Under the thin top of an oud, 90 mm from the tail, one bar runs across the whole body. Together with another bar 40 mm further on it carries a loose bridge that stands midway between them. The bridge presses down with 75 N for years; your bar takes half, spread over the middle 130 mm.

Take the bar's middle, at the top's underside, as datum. The bowl's inside wall stands 169 mm to each side there. It leans inward by 5.3 degrees with depth, and runs 1.9 mm further out on the neck side than on the tail side of a 6 mm wide bar. A lining 3 mm thick in front of the wall offers notches 6.2 mm wide and 6 mm deep for the ends. The bar may sag 1.5 mm at most when first loaded, and should add little mass. The bowl leaves ample depth below. We build 150 a year.

Sag decides the height. Spruce, with the grain along the bar, gives the most stiffness for its mass. The notches set the width at 6 mm.

At 18 mm high the second moment is 6 × 18³ / 12 = 2,916 mm⁴. With 37.5 N over the middle 130 mm of a span near 338 mm, the sag is about 1.0 mm at 10 GPa if the full height runs from wall to wall. At 12 mm high it would be 3.4 times that. The stress is 37.5 / 2 × (169 − 32.5) / 324 = 7.9 MPa, modest for a load that never goes away.

The full height is needed only in the middle. Each end is 6 mm high over the last 8 mm, to fit its notch, and a 45 mm scoop leads up from there without a sharp step. These lower ends add about 0.14 mm of sag, which makes 1.1 mm in all, within the 1.5 mm allowed. Both ends are mitred to the wall's lean and skew. The bar is routed lying on its side from quartersawn board.

CAD program (CadQuery, mm):

```python
"""Tail brace, drawn upside down: it stands on Z = 0, the top's underside, and Z points down into the bowl. Y points to the neck. Its ends lie in the linings' notches, and are mitred to the rim ribs."""

from math import cos, radians, sin, sqrt, tan
import cadquery as cq

BODY_L, HEEL_R = 490, 29
BOWL_ARCS = ((105, 65), (235, 25), (430, 47))  # radius and angle, from the tail on
RIBS, RIB_T = 17, 3
RIB_ANGLE = 180 / RIBS
BRACE = (90, 6, 18)  # place, width, height
BRACE_END, BRACE_LAND, SCOOP_L = 6, 8, 45


def chain(steps):
    """Tangent arcs (radius, angle) from the origin: each one's centre, radius and end heading, and the end point."""
    x, y, heading, arcs = 0, 0, 0, []
    for radius, angle in steps:
        cx, cy = x - radius * sin(heading), y + radius * cos(heading)
        heading += radians(angle)
        x, y = cx + radius * sin(heading), cy - radius * cos(heading)
        arcs.append((cx, cy, radius, heading))
    return arcs, x, y


BELLY, belly_x, belly_y = chain(BOWL_ARCS)
TAIL_FLAT = HEEL_R - belly_x - (BODY_L - belly_y) / tan(BELLY[-1][3])


def bowl_radius(y, inset=RIB_T):
    """Half the bowl's width inside the ribs, at y from the tail, where the belly's arcs run."""
    for cx, cy, radius, heading in BELLY:
        r = radius - inset
        if y <= cy - r * cos(heading):
            return TAIL_FLAT + cx + sqrt(r**2 - (y - cy) ** 2)
    raise ValueError("y lies beyond the belly's arcs")


def brace_end():
    """The two corners of the end that meets the rim rib."""
    y, width, _ = BRACE
    return [cq.Vector(bowl_radius(y + side) / cos(radians(RIB_ANGLE / 2)), side, 0) for side in (-width / 2, width / 2)]


(_, width, height), (a, b) = BRACE, brace_end()
half, low = max(a.x, b.x), BRACE_END
lean = cq.Vector(-tan(radians(RIB_ANGLE / 2)), 0, 1)

# everything beyond the mitred end
mitre = (
    cq.Workplane(cq.Plane(origin=a, xDir=b - a, normal=(b - a).cross(lean)))
    .rect(100, 100)
    .extrude(100)
)

brace = (
    cq.Workplane("XZ")
    .moveTo(0, height)
    .lineTo(0, 0)
    .lineTo(half + 1, 0)  # the mitre trims the spare length
    .lineTo(half + 1, low)
    .lineTo(half - BRACE_LAND, low)
    .tangentArcPoint((half - BRACE_LAND - SCOOP_L, height), relative=False)
    .close()
    .extrude(width / 2, both=True)
    .cut(mitre)
    .mirror("YZ", union=True)
)

result = brace
```
